A mower's blade motor sits in a round cup that slides up and down through the chassis floor. This part guides the cup, stops it turning and carries its lifting ring. Datum: cup axis and the floor's inner face, up positive, mm.

- Floor: 120 opening; four screw lands on radius 74 at 45°, 2 high, for 4.2 screws. A rubber bead, 2.8 thick on radius 63.5, must be pressed to 2.
- Cup: 84 outside, thread crests 89.2, two opposite keys 4 wide and 88.8 across, midway between the screws. Its collar, 89.2 across, must stop at z 5.
- Lifting ring: rests at z 52; its skirt has a 97.3 bore.
- Bracket above: four 16 mm legs on the same screws, feet at z 5. Their diagonal varies by ±0.3; the bracket must stay centred.
- Bellows: keep inside radius 48 below the floor, and above z -21.

Load: 100 N axially; 1.5 N·m on the keys, from the motor and the thread's friction. Yearly: 60,000.

Four jobs meet on one axis here, so one moulding does them and no errors add up between pieces. Glass-filled PA6 is stiff and strong.

A land 10 mm long, with a bore of 84.6 mm, guides the cup with 0.3 mm of play on the radius. The bore widens above it to pass the thread. Two slots, 4.3 mm wide at their narrowest, take the keys. At 1.5 N·m each key presses with about 17 N. The land's upper face, at z 5, is the cup's lower stop.

The flange is 3 mm thick and lies on the screw lands, which leaves the bead its 2 mm. Four gussets tie it to the tower that carries the lifting ring.

Three of the bracket's legs stand in curbs with slots of 16.2 × 17.2 mm that point at the axis. A leg can shift along its slot but not across it, so the bracket stays centred when the diagonal varies. The fourth leg only stands on its lug.

The part in CadQuery (millimetres):

```python
"""Guide drum. Its land is the cup's lower guide, and the bracket is the upper one; both are tuned to the cup when the moulds are tried.
Three curbs, slotted toward the axis, centre the bracket however each piece shrinks. The fourth leg only stands on its lug.
The origin lies on the cup's axis at ground level: the floor's inner face, z 0 in the brief, is at z 115 here."""

import math
import cadquery as cq

WALL = 3
DRAFT = 1
CLEAR = 4.6
FLOOR_Z = 112
CUP_R = 42
KEY_W = 4
THREAD_DEPTH = 2.6
GUIDE_LOW = 95
GUIDE_TOP = 120
GUIDE_LAND = 10
GUIDE_PLAY = 0.3
DRUM_TOP = 167
OPENING_R, DRUM_SCREW_R, LIP_T = 60, 74, 2
BRACKET_LEG = 16
CURBS, CURB_D, CURB_H, CURB_PLAY, CURB_SLOT, CURB_LEAD_IN = 3, 20.3, 2.5, 0.1, 1, (0.5, 0.7)  # slotted curbs on the drum locate the bracket's legs


def lean(height, angle=DRAFT):
    return abs(height) * math.tan(math.radians(angle))


def rib(a, b, tip, root, t, angle=0.6):
    """An upright rib along x from a to b, t thick at its tip."""
    grow = 2 * lean(tip - root, angle)
    return (
        cq.Workplane("XY", origin=((a + b) / 2, 0, root))
        .rect(b - a + grow, t + grow)
        .extrude(tip - root, taper=angle)
    )


def curb():
    """A slot along x for a leg of the bracket, with the leg's draft and a lead-in."""
    flare, deep = CURB_LEAD_IN
    low, middle, top = [BRACKET_LEG + 2 * (CURB_PLAY + wider) for wider in (0, lean(CURB_H - deep), flare)]
    slot = (
        cq.Workplane("XY")
        .slot2D(CURB_SLOT + low, low)
        .workplane(offset=CURB_H - deep)
        .slot2D(CURB_SLOT + middle, middle)
        .workplane(offset=deep)
        .slot2D(CURB_SLOT + top, top)
        .loft(ruled=True)
    )
    return cq.Workplane("XY").circle(CURB_D / 2 + lean(CURB_H)).extrude(CURB_H, taper=DRAFT).cut(slot)


flange, bore, wide = FLOOR_Z + WALL + LIP_T, CUP_R + GUIDE_PLAY, CUP_R + THREAD_DEPTH + 0.6

drum = (
    cq.Workplane("XZ")
    .polyline([
        (bore + 0.3, GUIDE_LOW), (bore + 3, GUIDE_LOW), (bore + 3.4, flange), (OPENING_R + 6, flange),
        (OPENING_R + 6, GUIDE_TOP), (wide + 3.6, GUIDE_TOP), (wide + 3.1, DRUM_TOP), (wide + 0.5, DRUM_TOP),
        (wide, GUIDE_TOP), (bore, GUIDE_TOP), (bore, GUIDE_TOP - GUIDE_LAND),
    ])
    .close()
    .revolve(360, (0, 0, 0), (0, 1, 0))
)

lugs = (
    cq.Workplane("XY", origin=(0, 0, flange))
    .polarArray(DRUM_SCREW_R - 6, 45, 360, 4)
    .slot2D(12 + 21, 21)
    .polarArray(DRUM_SCREW_R, 45, 360, 4)
    .circle(CLEAR / 2)
    .extrude(GUIDE_TOP - flange)
)
drum = drum.union(lugs)

gusset_side = (
    cq.Workplane("XZ")
    .polyline([
        (wide, GUIDE_TOP - 1), (DRUM_SCREW_R - 9.5, GUIDE_TOP - 1),
        (DRUM_SCREW_R - 9.5, GUIDE_TOP + 2), (wide, GUIDE_TOP + 22),
    ])
    .close()
    .extrude(10, both=True)
)
gusset = rib(wide + 2, DRUM_SCREW_R - 9, GUIDE_TOP + 22, GUIDE_TOP - 1, 2).intersect(gusset_side)
for k in range(4):
    drum = drum.union(gusset.rotate((0, 0, 0), (0, 0, 1), 45 + 90 * k))

placed_curb = curb().translate((DRUM_SCREW_R, 0, GUIDE_TOP))
for k in range(CURBS):
    drum = drum.union(placed_curb.rotate((0, 0, 0), (0, 0, 1), 45 + 90 * k))

slot = [
    (-KEY_W / 2 - 0.15, GUIDE_TOP + 1), (-KEY_W / 2 - 0.15, flange), (-KEY_W / 2 - 0.45, GUIDE_LOW - 1),
    (KEY_W / 2 + 0.45, GUIDE_LOW - 1), (KEY_W / 2 + 0.15, flange), (KEY_W / 2 + 0.15, GUIDE_TOP + 1),
]
keyway = cq.Workplane("XZ").polyline(slot).close().extrude(wide - 0.2, both=True)
below_flange = cq.Workplane("XZ").polyline(slot[1:5]).close().extrude(wide + 2, both=True)
drum = drum.cut(keyway.union(below_flange))

result = drum
```
